Please design the base that carries a processor heatsink; 50,000 a year. Datum: centre of its underside, x across, y along the air, z up.

- M4 studs at (±29, ±47.5) pull it down with 300 N each, onto a copper plate on a 50 × 70 mm lid, 70 along y.
- The plate's 51.4 × 45 mm boss ends at z 4.5, where 74 mm wide fins also stand. Its 51.4 × 72 mm shoulders lie under the base, top at z 1.1.
- Pipes leave the boss along x and rise past z 4.5 by x ±30.4.
- Corner fittings need holes: 2.2 mm at (±34.2, ±51.3) and (±33.3, ±42.3), 2.6 mm at (±19, ±47.1). Their 1.2 mm heads stay above z 0.
- Latch feet pass at x 21 to 26, beyond y 52. Latch loops lean out to x 38.1, 24 mm up, beyond y 40.
- Room is 79 × 114 mm. Mark pin 1 at −x, −y.

The base is a beam with a hole in its middle. With even pressure on the lid, the moment there is 600 × (47.5 − 17.5) = 18,000 N·mm.

A 6063-T6 extrusion gives a 4.5 mm floor and 1.4 mm walls, 24.5 mm high, in one section. Beside the window the stress is 18,000 × 15.3 / 5,400 = 51 MPa. The 63 × 45.4 mm window clears boss and pipes.

Below, a 52 mm wide recess, 1.2 mm deep, leaves 0.1 mm for solder over the shoulders. Two 2.4 mm deep channels take the outer fittings' heads. All run full length, so the die makes them.

Beyond y 38.5 the walls drop to 16.5 mm, which frees the latch loops. End notches from y 51.5 pass their feet. The 4.5 mm stud holes are countersunk to 7 mm from below, to find the studs. The corner at −x, −y is cut back to y −47 for pin 1. Nickel plating takes the solder.

The model, in CadQuery:

```python
"""Base frame."""

import cadquery as cq

LENGTH, WIDTH, DECK = 111, 78, 4.5
WALL, WALL_TOP, WALL_LOW, WALL_END = 1.4, 24.5, 16.5, 38.5
WALL_R, STEP_R = 2, 1
RECESS_X, RECESS_Z = 26, 1.2  # takes the contact plate
CHANNEL_X, RAIL_X, CHANNEL_Z = 30.5, 36, 2.4  # room for the heads of the corner fittings' pegs
TONGUE_X, NOTCH_Y, EAR_X, EAR_Y, END_Y, INSIDE_R = 17.5, 51.5, 29.5, 55, 53, 1.5
KEY_Y, KEY_R = 47, 2.5  # one corner is cut back to mark pin 1
WINDOW_X, WINDOW_Y, WINDOW_R = 31.5, 22.7, 4.5
STUD_X, STUD_Y = 29, 47.5  # studs of the LGA4189 bolster plate
STUD_HOLE, STUD_MOUTH = 4.5, 7  # countersunk from below, to find the M4 studs
PEGS = [(5.2, -3.8, 2), (4.3, 5.2, 2), (-10, 0.4, 2.4)]
PEG_PLAY = 0.2
CORNERS = [(1, -1), (-1, 1), (-1, -1), (1, 1)]


def mirrored(half):
    """A closed outline from its half at +x."""
    return [*half, *[(-x, y) for x, y in reversed(half)]]


def at_corners(x, y):
    """A point at each corner of the frame, x outward and y inward from its stud."""
    return [(sx * (STUD_X + x), sy * (STUD_Y - y)) for sx, sy in CORNERS]


FRAME_SECTION = mirrored([(RECESS_X, RECESS_Z), (RECESS_X, 0), (CHANNEL_X, 0), (CHANNEL_X, CHANNEL_Z), (RAIL_X, CHANNEL_Z), (RAIL_X, 0),
                          (WIDTH / 2, 0), (WIDTH / 2, WALL_TOP), (WIDTH / 2 - WALL, WALL_TOP), (WIDTH / 2 - WALL, DECK)])
FRAME_END = [(TONGUE_X, LENGTH / 2), (TONGUE_X, NOTCH_Y), (RECESS_X, NOTCH_Y), (RECESS_X, EAR_Y),
             (EAR_X, EAR_Y), (EAR_X, END_Y), (WIDTH / 2, END_Y)]

# outline from above, with its inside corners rounded
plan = (
    cq.Workplane("XY")
    .polyline(mirrored(FRAME_END + [(x, -y) for x, y in reversed(FRAME_END)]))
    .close()
    .extrude(WALL_TOP)
    .edges("|Z")
    .edges(cq.selectors.BoxSelector((-EAR_X - 1, -END_Y - 1, -1), (EAR_X + 1, END_Y + 1, WALL_TOP + 1)))
    .fillet(INSIDE_R)
)

key = (
    cq.Workplane("XY")
    .box(WIDTH, LENGTH, WALL_TOP, centered=False)
    .edges("|Z and >X and >Y")
    .fillet(KEY_R)
    .translate((-RAIL_X - WIDTH, -KEY_Y - LENGTH, 0))
)

# outline from the side: the walls step down towards their ends
side = (
    cq.Workplane("YZ")
    .moveTo(0, 0)
    .lineTo(LENGTH, 0)
    .lineTo(LENGTH, DECK)
    .lineTo(END_Y, DECK)
    .lineTo(END_Y, WALL_LOW - WALL_R)
    .tangentArcPoint((END_Y - WALL_R, WALL_LOW), relative=False)
    .lineTo(WALL_END + STEP_R, WALL_LOW)
    .tangentArcPoint((WALL_END, WALL_LOW + STEP_R), relative=False)
    .lineTo(WALL_END, WALL_TOP - WALL_R)
    .tangentArcPoint((WALL_END - WALL_R, WALL_TOP), relative=False)
    .lineTo(0, WALL_TOP)
    .mirrorY()
    .extrude(WIDTH, both=True)
)

# rounds the wall that ends at the key
wall_end = cq.Workplane("YZ", origin=(0, WALL_R - KEY_Y, WALL_LOW - WALL_R))
rounding = (
    wall_end.center(-WALL_R, WALL_R / 2)
    .rect(2 * WALL_R, WALL_R)
    .extrude(-WIDTH)
    .cut(wall_end.circle(WALL_R).extrude(-WIDTH))
)

window = (
    cq.Workplane("XY")
    .rect(2 * WINDOW_X, 2 * WINDOW_Y)
    .extrude(DECK)
    .edges("|Z")
    .fillet(WINDOW_R)
)

frame = (
    cq.Workplane("XZ")
    .polyline(FRAME_SECTION)
    .close()
    .extrude(LENGTH / 2, both=True)
    .intersect(plan)
    .cut(key)
    .intersect(side)
    .cut(rounding)
    .cut(window)
)

for x, y, d in PEGS:
    frame = frame.cut(cq.Workplane("XY").pushPoints(at_corners(x, y)).circle((d + PEG_PLAY) / 2).extrude(DECK))

underside = cq.Workplane(cq.Plane(origin=(0, 0, 0), xDir=(1, 0, 0), normal=(0, 0, -1)))
frame = (
    frame.copyWorkplane(underside)
    .pushPoints(at_corners(0, 0))
    .cskHole(STUD_HOLE, STUD_MOUTH, 90, depth=DECK)
)

result = frame
```
